The face of a beast-like toy robot needs its upper panel, with a nose and two horns. It sits on a lower panel that slopes at 45°, held by one peg, 7.1 mm over its ribs, that stands square to the slope and reaches 7.5 mm up from the seat. Round its foot is a collar, 7.8 mm across, that stands 0.9 mm above the seat. Take the peg's foot as datum. There is room for 50 mm down the slope, 75 mm up it and 45 mm to each side. Children will peg their own decorations on it, with short pegs that have the same ribs and collar and reach 4.9 mm in from below, on a 10 mm grid. It carries only its own weight and theirs. We need 20,000 a year.

This is a light show piece, so it is a thin ABS sheet, moulded in its final colour with no paint. Flat facets, 1.8 mm thick, form a ridge. It stands 11 mm above the seat at its highest and falls toward the nose and the brow. The panel is about 110 mm long and 77 mm wide, inside the room given.

Since the sheet lies well above the seat, a 10 mm boss reaches down to it and takes the peg. Eight more holes serve for decorations: three along the nose, three up the brow and one in each horn. Each has its own boss or a shared one, with a 7 mm bore that grips a short peg.

All holes, and the eight windows in the sheet, run along the peg's direction. The mould therefore opens straight, without slides. With one peg, only friction keeps the panel from turning.

The part in FreeCAD (millimetres):

```python
"""Yellow beak: x up the slope, y across, z along the peg. The peg's foot, on the seat, is at z = 18."""

import math
import FreeCAD as App
import Part
from FreeCAD import Vector

BOTH = (-1, 1)  # left (-y) and right (+y)
GRID = 10
HALF = GRID / 2
DRAFT, FINE_DRAFT = 1, 0.6
BORE = 7
MOUTH, MOUTH_DEEP, MOUTH_DRAFT = 8, 1, 3
LAND_L = 2.8
LAND_TO = 6.4
LONG_PEG, SHORT_PEG = 15, 9.8
POCKET = [(-1.7, 4), (0, 2), (1.7, 4)]
PANEL_T, PANEL_BOSS = 1.8, 10
YELLOW_NOSE, YELLOW_BROW = [(-45, 0, 22), (15, 0, 29), (15, 5, 29)], [(15, 0, 29), (65, 0, 20.5), (15, 5, 29)]
YELLOW_CHEEK, YELLOW_HORN = [(-45, 5.5, 22), (15, 6.5, 29), (18, 18, 19)], [(15, 6.5, 29), (18, 18, 19), (59, 35, 21.5)]
YELLOW_FACETS = [[YELLOW_NOSE, YELLOW_BROW, YELLOW_CHEEK], [YELLOW_NOSE, YELLOW_BROW, YELLOW_HORN]]
YELLOW_OUTLINE = [(-45.5, 6.2), (-12, 11.5), (18.5, 18.5), (61.5, 38.5), (65.5, 33.5), (65.5, 27.5), (58, 22), (46, 11)]
YELLOW_WINDOWS = [
    [(13.5, 8.5), (15.5, 15.5), (10.5, 14.5), (8, 10.5), (-16, 8.5), (-15.5, 7.2)],
    [(18.5, 10.8), (23, 13.5), (24, 16), (38, 24), (37.5, 25.3), (20.2, 17)],
    [(24.5, 9), (42, 12), (46, 16), (30, 13.5), (24.5, 10)],
    [(36, 16.8), (49.5, 19), (55.5, 24.5), (53.5, 26.5), (47, 22), (42, 21.3), (35.5, 17.8)],
]
YELLOW_NOSE_HOLES, YELLOW_BROW_HOLES, YELLOW_HORN_HOLE = (-40, -30, -20), (20, 30, 40), (60, 30)
YELLOW_NOSE_Z, YELLOW_BROW_Z, YELLOW_HORN_Z, BEAK_SEAM = 19, 19.5, 17, 18  # undersides of the bosses
YELLOW_HOLES = [*[(x, 0, YELLOW_NOSE_Z) for x in YELLOW_NOSE_HOLES], *[(x, 0, YELLOW_BROW_Z) for x in YELLOW_BROW_HOLES],
                *[(YELLOW_HORN_HOLE[0], way * YELLOW_HORN_HOLE[1], YELLOW_HORN_Z) for way in BOTH]]


def lean(height, angle=DRAFT):
    """What a drafted wall gives up over this height."""
    return height * math.tan(math.radians(angle))


def polygon(points, z, inset=0):
    """A wire at this height through the points, whichever way round they run, or set in from them. Inner corners are rounded as they are set in."""
    turns = sum(a[0] * b[1] - b[0] * a[1] for a, b in zip(points, points[1:] + points[:1]))
    places = [Vector(x, y, z) for x, y in (points if turns > 0 else points[::-1])]
    corners = []
    for before, at, after in zip(places[-1:] + places[:-1], places, places[1:] + places[:1]):
        a, b = (at - before).normalize(), (after - at).normalize()
        side_a, side_b = Vector(-a.y, a.x, 0), Vector(-b.y, b.x, 0)
        middle = (side_a + side_b).normalize()
        if inset > 0 and a.cross(b).z < 0:
            corners.append([at + side_a * inset, at + middle * inset, at + side_b * inset])
        else:
            corners.append([at + middle * (inset / middle.dot(side_a))])
    edges = []
    for corner, following in zip(corners, corners[1:] + corners[:1]):
        if len(corner) == 3:
            edges.append(Part.Arc(*corner).toShape())
        edges.append(Part.LineSegment(corner[-1], following[0]).toShape())
    return Part.Wire(edges)


def mirrored(points):
    return [(x, -y) for x, y in points[::-1]]


def post(d, foot, tip, draft=DRAFT):
    """A drafted post along z that is d across at its tip."""
    radii = (d / 2 + lean(abs(tip - foot), draft), d / 2)
    return Part.makeCone(*(radii if tip > foot else radii[::-1]), abs(tip - foot), Vector(0, 0, min(foot, tip)))


def pin(d, start, end):
    return Part.makeCylinder(d / 2, abs(end - start), Vector(0, 0, min(start, end)))


def drafted(points, foot, tip, draft=FINE_DRAFT):
    """An outline that narrows from its foot to its tip; with a negative draft it widens."""
    return Part.makeLoft([polygon(points, foot), polygon(points, tip, lean(tip - foot, draft))], True, True)


def kit_socket(deep):
    """The kit's hole, into the face at z = 0: a mouth, a drafted lead, and a straight land that grips."""
    r, mouth, flare, end = BORE / 2, MOUTH / 2, lean(MOUTH_DEEP, MOUTH_DRAFT), LAND_TO
    wall = [(mouth + flare, MOUTH_DEEP), (mouth - flare, -MOUTH_DEEP), (r + lean(end - LAND_L - MOUTH_DEEP), -MOUTH_DEEP),
            (r, LAND_L - end), (r, -end), (r - lean(deep - end), -deep)]
    points = [(0, MOUTH_DEEP), *wall, (0, -deep), (0, MOUTH_DEEP)]
    profile = Part.Face(Part.makePolygon([Vector(x, 0, z) for x, z in points]))
    return profile.revolve(Vector(0, 0, 0), Vector(0, 0, 1), 360)


def panel_hole():
    """The kit's hole in a panel, up from the underside of its boss at z = 0: a mouth, a land that grips, and a wide bore above the tip of a short peg."""
    mouth = post(MOUTH - 2 * lean(MOUTH_DEEP, MOUTH_DRAFT), -MOUTH_DEEP, MOUTH_DEEP, MOUTH_DRAFT)
    return mouth.multiFuse([
        pin(BORE, -MOUTH_DEEP, MOUTH_DEEP + LAND_L),
        post(BORE, SHORT_PEG / 2, MOUTH_DEEP + LAND_L),
        post(MOUTH, 2 * GRID + HALF, SHORT_PEG / 2),
    ]).removeSplitter()


def between(places):
    return [(a + b) / 2 for a, b in zip(places, places[1:])]


def pair(at):
    """A place and its mirror image across the robot."""
    return [(at[0], way * at[1]) for way in BOTH]


def faceted(groups, drop):
    """All that lies this far under a roof of flat facets, each through three points and mirrored across the robot."""
    blocks = []
    for facets in groups:
        block = Part.makeBox(200, 140, 160, Vector(-100, -70, -80))
        for a, b, c in facets:
            normal = (Vector(*b) - Vector(*a)).cross(Vector(*c) - Vector(*a)).normalize()
            if normal.z < 0:
                normal = normal * -1
            for way in BOTH if abs(normal.y) > 1e-6 else (1,):
                up = Vector(normal.x, way * normal.y, normal.z)
                origin = Vector(a[0], way * a[1], a[2]) - up * drop
                above = Part.makeBox(600, 600, 600, Vector(-300, -300, 0))
                above.Placement = App.Placement(origin, App.Rotation(Vector(0, 0, 1), up))
                block = block.cut(above)
        blocks.append(block)
    return blocks[0].multiFuse(blocks[1:]).removeSplitter()


def beak_sheet(facets, outline, windows, foot):
    tip = foot + 2 * GRID + HALF
    low = foot + 2  # still below the lowest edge of the roof
    whole = outline + mirrored(outline)
    sheet = Part.makeLoft([polygon(whole, z, lean(z - foot, FINE_DRAFT)) for z in (low, tip)], True, True)
    for window in windows:
        sheet = sheet.cut(drafted(window, foot, tip, -FINE_DRAFT))
    return sheet.common(faceted(facets, 0)).cut(faceted(facets, PANEL_T))


def slot(start, end, r, z):
    """A slot's wire along x, with its round ends centred on start and end."""
    return Part.Wire([
        Part.LineSegment(Vector(start, -r, z), Vector(end, -r, z)).toShape(),
        Part.Arc(Vector(end, -r, z), Vector(end + r, 0, z), Vector(end, r, z)).toShape(),
        Part.LineSegment(Vector(end, r, z), Vector(start, r, z)).toShape(),
        Part.Arc(Vector(start, r, z), Vector(start - r, 0, z), Vector(start, -r, z)).toShape(),
    ])


def row_boss(places, bottom, top):
    """One drafted boss round a row of holes along x."""
    r = PANEL_BOSS / 2
    boss = Part.makeLoft([slot(places[0], places[-1], r, bottom),
                          slot(places[0], places[-1], r + lean(top - bottom), top)], True, True)
    for x in between(places):  # the kit's pockets core it out
        for pocket in (POCKET, mirrored(POCKET)):
            boss = boss.cut(drafted(pocket, bottom, top).translated(Vector(x, 0, 0)))
    return boss


bosses = row_boss(YELLOW_NOSE_HOLES, YELLOW_NOSE_Z, 30).multiFuse([
    row_boss(YELLOW_BROW_HOLES, YELLOW_BROW_Z, 30),
    post(PANEL_BOSS, 30, BEAK_SEAM),
    *[post(PANEL_BOSS, 24, YELLOW_HORN_Z).translated(Vector(x, y, 0)) for x, y in pair(YELLOW_HORN_HOLE)],
])
bosses = bosses.common(faceted(YELLOW_FACETS, PANEL_T / 2))

beak = beak_sheet(YELLOW_FACETS, YELLOW_OUTLINE, YELLOW_WINDOWS + [mirrored(w) for w in YELLOW_WINDOWS], BEAK_SEAM - HALF)
beak = beak.fuse(bosses).removeSplitter()
for place in YELLOW_HOLES:
    beak = beak.cut(panel_hole().translated(Vector(*place)))
socket = kit_socket(GRID).rotated(Vector(0, 0, 0), Vector(1, 0, 0), 180)
beak = beak.cut(socket.translated(Vector(0, 0, BEAK_SEAM)))
beak = beak.cut(pin(MOUTH, BEAK_SEAM + LONG_PEG / 2, 30))

result = beak.removeSplitter()
Part.show(result)
```
